Please design the body-side half of a toy robot's right upper arm. The outer half exists, and this one closes the arm over the shoulder boss and the forearm.

Datum: the lift axis, front to back, in the joint plane. The shoulder boss on it is about 7 mm across, in a slot 11.8 mm wide. Measured from the slot's middle, ribs guide the arm 5.65 mm to the front, and a rubber ring of 7 mm bore and 1.5 mm cord, seated 6.63 mm to the back, presses on its rear face. The outer half has three 4.3 mm bosses for 2 mm tapping screws: 6.2 mm above the axis, ending at the joint plane; 21.4 mm below, ending 1 mm on your side; and 33.5 mm below, at the elbow, ending 2 mm on your side.

That last boss is 4.3 mm thick only over its last 1.1 mm, and 6.8 mm behind that. The forearm's tongue turns about it. Its eye is 7.25 mm and its face lies 6.4 mm from the joint plane. Between it and your part goes a rubber ring, 7 mm bore and 1.5 mm cord, to be squeezed by a quarter so that the elbow holds about 20 mN·m.

A hand may be pulled with 50 N. Yearly: 200,000.

This half holds everything that shouldn't be seen: the screw heads and the elbow's friction. It is ABS with a 1.5 mm wall, moulded in a two-plate tool.

At the elbow a 6.8 mm boss fills the tongue's eye from this side and takes the end of the outer half's boss 1 mm deep, so both halves carry the forearm. Round it, a land backs the ring 7.4 mm from the joint plane. The ring pushes the tongue 0.1 mm over to the outer half, which leaves 1.1 mm and a squeeze of 27%. A land at 7.5 mm would leave 1.1 mm only while the tongue is centred; with the tongue pushed over it would be 1.2 mm and 20%, not the quarter wanted.

The biceps screw gets a plain round well. The upper screw doesn't have the room: its head reaches 8.1 mm above the lift axis and the arm's top ends at 8.9 mm. Its well is therefore open at the top. This screw can't be left out, because it stops a pull on the hand from opening the shoulder's eye.

Each well leaves 1.3 to 1.4 mm under the screw head. Two webs stiffen the neck below the shoulder's eye.

CAD program (CadQuery, mm):

```python
"""Right upper arm inner."""

import math
import cadquery as cq

UPPER_ARM = 33.5
WALL = 1.5
DRAFT, BOSS_DRAFT = 1.5, 0.7
SEAM = 0.05  # each rim stands this far off the parting, so that the bosses take the screws' pull
REACH = 45  # bosses and ribs are drawn so far, and end in the wall
CLEAR_HOLE, COUNTERBORE = 2.3, 4.4
BOSS, HEAD_BOSS, BOSS_FLOOR, BOSS_NEST = 4.3, 6.7, 1.4, 1
PIVOT, PIVOT_PLAY = 7, 0.25  # elbow and shoulder journals
RING_ROOM = 1.1

# Rows (z, front, back, half width, corner cut)
DRUM_W = 5.6
DRUM = [(z, -DRUM_W, DRUM_W, h, 2.2) for z, h in ((-22, 6), (-11.5, 6.1), (-8.2, 6.6), (-4.3, 7.9), (0, 9), (4.5, 7.8), (7, 5.7), (8.9, 3))]
BICEPS = [(-34, -4, 11, 9.4, 3), (-25.5, -10.3, 12, 9.8, 3), (-20.5, -11.3, 11.6, 9.8, 3.3), (-17, -8, 9, 8, 3)]
ELBOW_R, ELBOW_W, ELBOW_FACE = 7.5, 6.4, 10.4
ELBOW_SCREW, BICEPS_SCREW = (-UPPER_ARM, 2), (-21.4, 1)  # (high, where the bosses meet)
DRUM_SCREW, NECK_WEB = 6.2, (1.1, 2.5)  # the screw that shuts the shoulder's eye from above, and each of the two webs under it


def spread(length, draft=BOSS_DRAFT):
    """How far a drafted side moves over a length."""
    return length * math.tan(math.radians(draft))


def half_outline(row, crown, lean):
    """The corners (along the parting, along the pull) of a row's half section."""
    _, v0, v1, h, cut = row
    h0 = h - crown
    inward = spread(h0 - cut, lean)
    return [(v0, 0), (v0 + inward, h0 - cut), (v0 + cut, h0), ((v0 + v1) / 2, h), (v1 - cut, h0), (v1 - inward, h0 - cut), (v1, 0)]


def through(rows, count):
    """So many rows at even steps, on curves that pass through the given ones and never overshoot them."""
    steps = [math.hypot(b[0] - a[0], max(abs(v - u) for u, v in zip(a[1:4], b[1:4]))) for a, b in zip(rows, rows[1:])]
    rates = [[(v - u) / h for u, v in zip(a, b)] for a, b, h in zip(rows, rows[1:], steps)]
    slopes = [rates[0], *([2 * p * q / (p + q) if p * q > 0 else 0 for p, q in zip(a, b)] for a, b in zip(rates, rates[1:])), rates[-1]]
    starts, out = [sum(steps[:k]) for k in range(len(steps) + 1)], []
    for i in range(count):
        s = i * starts[-1] / (count - 1)
        k = max(j for j in range(len(steps)) if starts[j] <= s)
        t, h = (s - starts[k]) / steps[k], steps[k]
        out.append([(1 + 2 * t) * (1 - t) ** 2 * a + t * (1 - t) ** 2 * h * p + t * t * (3 - 2 * t) * b + t * t * (t - 1) * h * q
                    for a, b, p, q in zip(rows[k], rows[k + 1], slopes[k], slopes[k + 1])])
    return out


def inset(nets, wall):
    """Sections (level, corners) moved in by a wall's thickness, square to the skin."""
    out = []
    for k, (level, corners) in enumerate(nets):
        points = [cq.Vector(*c) for c in corners]
        sides = [(b - a).normalized() for a, b in zip(points, points[1:])]
        moved = []
        for j, p in enumerate(points):
            before, after = sides[max(j - 1, 0)], sides[min(j, len(sides) - 1)]
            way = cq.Vector(before.y + after.y, -before.x - after.x).normalized()
            if j in (0, len(points) - 1):
                way = cq.Vector(math.copysign(1, way.x), 0)
            slopes = [math.hypot(1, (cq.Vector(*near[j]) - p).dot(way) / (at - level)) for at, near in nets[max(k - 1, 0):k] + nets[k + 1:k + 2]]
            q = p + way * (wall * min(sum(slopes) / len(slopes), 3) / abs(way.cross(before).z))
            moved.append((q.x, q.y))
        out.append((level, moved))
    return out


def between(nets, low, high):
    """The sections from one level to another; the outermost are moved there."""
    def at(level):
        k = min(max(sum(n[0] <= level for n in nets) - 1, 0), len(nets) - 2)
        t = min(max((level - nets[k][0]) / (nets[k + 1][0] - nets[k][0]), -0.3), 1.3)
        return level, [(a + (c - a) * t, b + (d - b) * t) for (a, b), (c, d) in zip(nets[k][1], nets[k + 1][1])]
    return [at(low), *(n for n in nets if low + 0.3 < n[0] < high - 0.3), at(high)]


def rounded_curve(points, edge):
    """One smooth curve along a polygon, with its corners rounded over a length."""
    poles = [points[0]]
    for a, b in zip(points, points[1:]):
        f = min(edge / (b - a).Length, 1 / 3)
        poles += [a + (b - a) * f, b + (a - b) * f, b]

    def second(a, b, c):
        return a * (1 / 4) + b * (7 / 12) + c * (1 / 6)

    # the points of a uniform cubic B-spline at its knots
    knots = [poles[0], second(*poles[1:4]),
             *((a + b * 4 + c) * (1 / 6) for a, b, c in zip(poles[2:], poles[3:], poles[4:-2])),
             second(*poles[-2:-5:-1]), poles[-1]]
    tangents = [(poles[1] - poles[0]) * 3, (poles[-1] - poles[-2]) * 3]
    return cq.Edge.makeSpline(knots, tangents=tangents, parameters=[float(i) for i in range(len(knots))], scale=False)


def skin(rows, wall, edge, crown, lean, flat=False):
    """The half of a form on one side of its parting, lofted through rows. With a wall: the room inside it.
    edge: how far its corners are rounded. crown: the bulge of its broad side. lean: its draft. flat: creased at each row."""
    if not flat:
        rows = through(rows, 3 * len(rows))
    nets = [(r[0], half_outline(r, crown, lean)) for r in rows]
    if wall:
        nets = between(inset(nets, wall), nets[0][0] + wall, nets[-1][0] - wall)
        if not flat:
            nets = [(r[0], list(zip(r[4::2], r[5::2]))) for r in through([(z, c[0][0], c[-1][0], c[len(c) // 2][1], *(v for p in c for v in p)) for z, c in nets], len(rows))]
    wires = []
    for level, corners in nets:
        tilt = spread(1 - 2 * (level - nets[0][0]) / (nets[-1][0] - nets[0][0]), DRAFT)  # draft on both ends
        ends = [(p[0] - (q[0] - p[0]) / q[1], -1) for p, q in (corners[:2], corners[:-3:-1])]
        points = [cq.Vector(u, v, level + tilt * u) for v, u in (ends[0], *corners[1:-1], ends[1])]
        wires.append(cq.Wire.assembleEdges([rounded_curve(points, edge), cq.Edge.makeLine(points[-1], points[0])]))
    half = cq.Workplane("YZ", origin=(-0.5 if wall else SEAM, 0, 0)).rect(200, 200).extrude(REACH)
    return cq.Workplane(obj=cq.Solid.makeLoft(wires, flat)).intersect(half)


def rib(v0, v1, z0, z1, tip):
    """A rib from its tip to the wall."""
    grow = 2 * spread(REACH - tip)
    return (
        cq.Workplane("ZY", origin=(REACH, (v0 + v1) / 2, (z0 + z1) / 2))
        .rect(z1 - z0 + grow, v1 - v0 + grow)
        .extrude(REACH - tip, taper=BOSS_DRAFT)
    )


def turned(profile, z):
    """A profile (radius, along the pull), turned about the pull at a height."""
    return (
        cq.Workplane("XZ", origin=(0, 0, z))
        .polyline([(u, r) for r, u in profile]).close()
        .revolve(360, (0, 0, 0), (1, 0, 0))
    )


def peg(d, z, start, end, lead=0):
    """A pin along the pull, d across at its start and wider toward its end by the draft; lead: a chamfer at its start."""
    tip = ((d / 2 - lead, start), (d / 2, start + lead)) if lead else ((d / 2, start),)
    return turned(((0, start), *tip, (d / 2 + spread(end - start), end), (0, end)), z)


def head_boss(joint, d=HEAD_BOSS, reach=REACH):
    """The well for a screw's head."""
    z, meet = joint
    return peg(d, z, meet - BOSS_NEST, reach, lead=0.2)


def head_hole(joint):
    """The socket that pilots the other half's boss, the screw's hole, and the room for its head and the driver."""
    (z, meet), r = joint, BOSS / 2 + 0.1
    return turned(((0, meet - BOSS_NEST - 0.1), (r + 0.3, meet - BOSS_NEST - 0.1), (r, meet - BOSS_NEST + 0.3), (r, meet), (CLEAR_HOLE / 2, meet), (CLEAR_HOLE / 2, meet + BOSS_FLOOR),
                   (COUNTERBORE / 2, meet + BOSS_FLOOR), (COUNTERBORE / 2 + spread(REACH - meet), REACH), (0, REACH)), z)


def upper_body(wall=0):
    """Drum, biceps and the elbow's disc."""
    e = ELBOW_FACE - wall
    disc = ((0, 5), (ELBOW_R - wall, 5), (ELBOW_R - 0.15 - wall, e - 0.8), (ELBOW_R - 0.9 - wall, e), (4.2, e), (3.7, e - 0.5), (0, e - 0.5))
    drum = skin(DRUM, wall, edge=1, crown=0.2, lean=1.5)
    biceps = skin(BICEPS, wall, edge=1.5, crown=0.4, lean=3, flat=True)
    return drum.union(biceps).union(turned(disc, -UPPER_ARM))


def drum_well(d, floor):
    """The room for the drum screw's head, which is open to the top; or the boss round it."""
    length = 15 - floor
    small, large = (
        cq.Sketch().rect(d + 2 * grow, d / 2 + 6 + 2 * grow).vertices().fillet(0.42 * d)
        for grow in (0, spread(length))
    )
    return (
        cq.Workplane("YZ", origin=(floor, 0, DRUM_SCREW + 3 - d / 4))
        .placeSketch(small, large.moved(cq.Location((0, 0, length))))
        .loft(ruled=True)
    )


# Bosses and ribs end in the middle of the wall
core = upper_body(WALL / 2).union(cq.Workplane("YZ", origin=(SEAM, 0, 0)).rect(200, 200).extrude(-REACH))

arm = upper_body().cut(upper_body(WALL))
arm = arm.union(drum_well(COUNTERBORE + 1.9, 2 * SEAM).intersect(core))

# The mouth for the forearm's tongue, and the eye at the shoulder
v0, v1, z0, z1 = -14, ELBOW_R + 0.4, -UPPER_ARM - 12, -UPPER_ARM + ELBOW_R + 0.2
grow = 2 * spread(ELBOW_W + 2)
mouth = (
    cq.Workplane("YZ", origin=(-2, (v0 + v1) / 2, (z0 + z1) / 2))
    .rect(v1 - v0 + grow, z1 - z0 + grow)
    .extrude(ELBOW_W + 0.1 + 2, taper=BOSS_DRAFT)
)
eye = cq.Workplane("XZ").circle((PIVOT + PIVOT_PLAY) / 2).extrude(DRUM_W + 1, both=True)
arm = arm.cut(mouth).cut(eye)

ceiling = rib(-14, 14, ELBOW_R + 0.35 - UPPER_ARM, ELBOW_R + 1.4 - UPPER_ARM, SEAM)  # shuts the mouth
near, far = NECK_WEB
webs = [rib(a, b, BICEPS_SCREW[0], -4.2, 0.1) for a, b in ((-far, -near), (near, far))]  # stiffen the neck under the drum
for feature in (head_boss(BICEPS_SCREW), ceiling, *webs):
    arm = arm.union(feature.intersect(core))

# The elbow's journal, with the friction ring's seat; the ring pushes the tongue 0.1 away from it
reach = ELBOW_FACE - 1.2
arm = arm.union(head_boss(ELBOW_SCREW, PIVOT - 0.2, reach))
arm = arm.union(peg(PIVOT + 2.6, -UPPER_ARM, ELBOW_W + RING_ROOM - 0.1, reach))

for joint in (BICEPS_SCREW, ELBOW_SCREW):
    arm = arm.cut(head_hole(joint))
arm = arm.cut(drum_well(COUNTERBORE - 0.2, BOSS_FLOOR))
arm = arm.cut(cq.Workplane("YZ", origin=(-1, 0, DRUM_SCREW)).circle(CLEAR_HOLE / 2).extrude(3))

result = arm
```
